- Drives the roller cage of a peristaltic pump at up to 100 rpm, both ways.
- Datum: z = 0 on the pump's mounting face, positive away from the motor.
- Ball bearings 8 x 19 x 6 at z = 1.2 to 7.2 and 65.8 to 71.8.
- Two roller discs with 9.5 mm bores, 4.2 thick, inner faces at z = 12 and 61. The rear one must sit fast; the front one must come off to renew the rollers' bushes.
- Rollers circle the shaft between the discs and leave a free radius of 8.5 mm.
- The motor's coupling has a slot 3.7 mm wide, mouth at z = -2.5, floor at z = -9.
- The front end must offer a drive for another shaft's tang, 3.5 thick, and stay behind z = 73.
- Torque 1.8 N m at most; radial load 190 N, shared by both discs.
- Occasional splashes. 60 a year.

The shaft is turned from 303 stainless, 80.5 mm long, with four seats ground in line so that the rollers run true.

The middle is 12 mm thick and ends in shoulders at z = 12 and 61, which set the discs' distance; it stays 2.5 mm clear of the rollers. The rear disc's seat is 9.53 mm, a press fit in its 9.5 bore. The front seat is 9.47, so that disc slips off. Both ends step down to 8 mm for the bearings.

The drive end is milled to a tang 3.5 mm thick, which has 0.2 mm play in the slot and lets small errors of alignment pass. It ends at z = -8, 1 mm short of the slot's floor. At 1.8 N m its torsion is 1800 / (0.25 x 8 x 3.5²) = 73 MPa, about half of what 303 bears in shear.

The front end, at z = 72.5, has a slot 3.7 wide and 3.5 deep for the other tang.

The model, in FreeCAD:

```python
"""Rotor shaft."""

import FreeCAD as App
import Part
from FreeCAD import Vector

END_T = 12
SPAN = 49
HEAD_L = SPAN + 2 * END_T
BEARING_D = 8
DISC_T = 4.2
DISC_BORE = 9.5
SHAFT_D, TANG, TANG_PLAY, TANG_L, TANG_END = 12, 3.5, 0.2, 7, -8
SHAFT_SLOT = 3.5
PRESS = 0.03


def turned(*points):
    """Round piece from its half section (radius, z), revolved about Z."""
    corners = [Vector(r, 0, z) for r, z in points]
    section = Part.Face(Part.makePolygon(corners + corners[:1]))
    return section.revolve(Vector(0, 0, 0), Vector(0, 0, 1), 360)


def shaft_section(stock=0):
    """Half section of the rotor shaft, from the tang to the front end; stock is left on the seats for grinding. The rear disc is pressed on, the front one slips on."""
    journal, tight, slip, middle = BEARING_D / 2 + stock, (DISC_BORE + PRESS) / 2 + stock, (DISC_BORE - PRESS) / 2 + stock, SHAFT_D / 2
    rear, front, end = END_T - DISC_T, END_T + SPAN + DISC_T, HEAD_L - 0.5
    return [(0, TANG_END), (journal - 0.5, TANG_END), (journal, TANG_END + 0.5), (journal, rear), (tight - 0.3, rear), (tight, rear + 0.3), (tight, END_T), (middle, END_T),
            (middle, END_T + SPAN), (slip, END_T + SPAN), (slip, front - 0.3), (slip - 0.3, front), (journal, front), (journal, end - 0.5), (journal - 0.5, end), (0, end)]


# turned in two pieces, so that the seam of each end falls in its own cutout
section = shaft_section()
shoulder = (0, END_T + SPAN)
rear_piece = turned(*section[:9], shoulder)
front_piece = turned(shoulder, *section[9:]).rotated(Vector(0, 0, 0), Vector(0, 0, 1), 90)
shaft = rear_piece.fuse(front_piece)

# drive tang
for x in (TANG / 2, -TANG / 2 - BEARING_D):
    shaft = shaft.cut(Part.makeBox(BEARING_D, SHAFT_D, TANG_L, Vector(x, -SHAFT_D / 2, TANG_END)))

# takes the tang of a stacked head
slot_w = TANG + TANG_PLAY
shaft = shaft.cut(Part.makeBox(slot_w, SHAFT_D, SHAFT_SLOT, Vector(-slot_w / 2, -SHAFT_D / 2, HEAD_L - 0.5 - SHAFT_SLOT)))

result = shaft
Part.show(result)
```
